A field robot carries its batteries on both sides of the frame, above the gearbox. Take the middle of the gearbox's top as zero. That top is 60 mm wide with its edges rounded to 6 mm, and has 2.3 mm pilot holes at x = -18, y = -8 and x = 18, y = 8 mm. The frame's sides reach out to x = ±33 mm; each has a window 52 mm long, from z = -0.5 to 30.5 mm, with its corners rounded to 1.5 mm. Behind the gearbox, from y = 19 mm on, lie two motors, which reach up to z = -0.3 mm and out through the frame's sides to x = ±36.9 mm. An electronics box starts at z = 37 mm. On the left goes a pack of 76 x 70 x 48 mm and 440 g, on the right one of 46 x 56 x 33 mm and 140 g. Both stand on 3 mm rubber and are tied down with 4.8 mm cable ties. Rough ground shakes them with 5 g. The robot is built twice a year.

A 48 mm pack won't fit into the 37 mm under the box, so its shelf has to hang lower than the gearbox's top. One strip of 1.5 mm aluminium does it: a saddle over the gearbox, walls down outside the frame, and a shelf on each side with its underside at z = -18 mm. The tall pack then ends 2.5 mm below the box. The walls stand 1.1 mm outside the motors, and the saddle passes 0.3 mm over them.

The strip is 51 mm wide, 0.5 mm clear of the window at each end, but its lower edges have only 0.1 mm in the window's rounded corners. File them off by 0.5 mm there before the tray goes in, which leaves nearly 0.4 mm. Folded, it is 19.5 mm high, so the finished tray slides in sideways through the 31 mm windows. The packs are wider than the strip, which lets ties pass round both. Lips standing 12.5 mm above the shelves keep the packs from walking outward.

At 5 g the heavy pack pulls with 22 N, 56 mm from the flat part of the gearbox's top, and bends the strip with about 64 MPa. 5052-H32 takes that and folds without cracking. Laser cutting and six bends need no tool.

The part in OpenSCAD (millimetres):

```openscad
// Battery tray.

$fn = 96;

M3_CLEAR = 3.4;
GEARBOX_Z = 96;
CASE_TOP = 65;
SHEET_T = 1.5;
TRAY_Z = GEARBOX_Z + CASE_TOP;
TRAY_LOW = 143;
TRAY_W = 51;
TRAY_LIP = 14;
TRAY_X = 38;  // inside the saddle's walls
TRAY_ENDS = [-121, 92];  // outside its lips
TRAY_SCREWS = [[-18, -8], [18, 8]];
eps = 0.1;

function unit(v) = v / norm(v);
function left_of(v) = [-v.y, v.x];
function reversed(list) = [for (i = [len(list) - 1:-1:0]) list[i]];

// A line with square corners rounded to radius r, shifted to its left by d.
function side(points, r, d) =
    let (last = len(points) - 1)
    [
        points[0] + d * left_of(unit(points[1] - points[0])),
        for (i = [1:last - 1])
            let (
                u = unit(points[i] - points[i - 1]),
                v = unit(points[i + 1] - points[i]),
                centre = points[i] + r * (v - u),
                bend = r - sign(cross(u, v)) * d
            )
            for (a = [0:360 / $fn:90])
                centre + bend * (u * sin(a) - v * cos(a)),
        points[last] + d * left_of(unit(points[last] - points[last - 1]))
    ];

// The section of folded sheet along its middle line; the inner radius is one thickness.
module folded(points, thickness = SHEET_T) {
    polygon(concat(
        side(points, 1.5 * thickness, thickness / 2),
        reversed(side(points, 1.5 * thickness, -thickness / 2))
    ));
}

// The corners of the tray's middle line on one side: shoulder, foot of the wall, end of the shelf, top of the lip.
function tray_wing(end) =
    let (
        wall = sign(end) * (TRAY_X + SHEET_T / 2),
        lip = end - sign(end) * SHEET_T / 2,
        top = SHEET_T / 2,
        shelf = TRAY_LOW - TRAY_Z + SHEET_T / 2
    )
    [[wall, top], [wall, shelf], [lip, shelf], [lip, TRAY_LOW - TRAY_Z + TRAY_LIP]];

module tray() {
    left = tray_wing(TRAY_ENDS[0]);
    right = tray_wing(TRAY_ENDS[1]);
    difference() {
        rotate([90, 0, 0])
            linear_extrude(height = TRAY_W, center = true)
                folded(concat(reversed(left), right));
        for (p = TRAY_SCREWS)
            translate([p.x, p.y, -eps])
                cylinder(h = SHEET_T + 2 * eps, d = M3_CLEAR);
    }
}

tray();
```
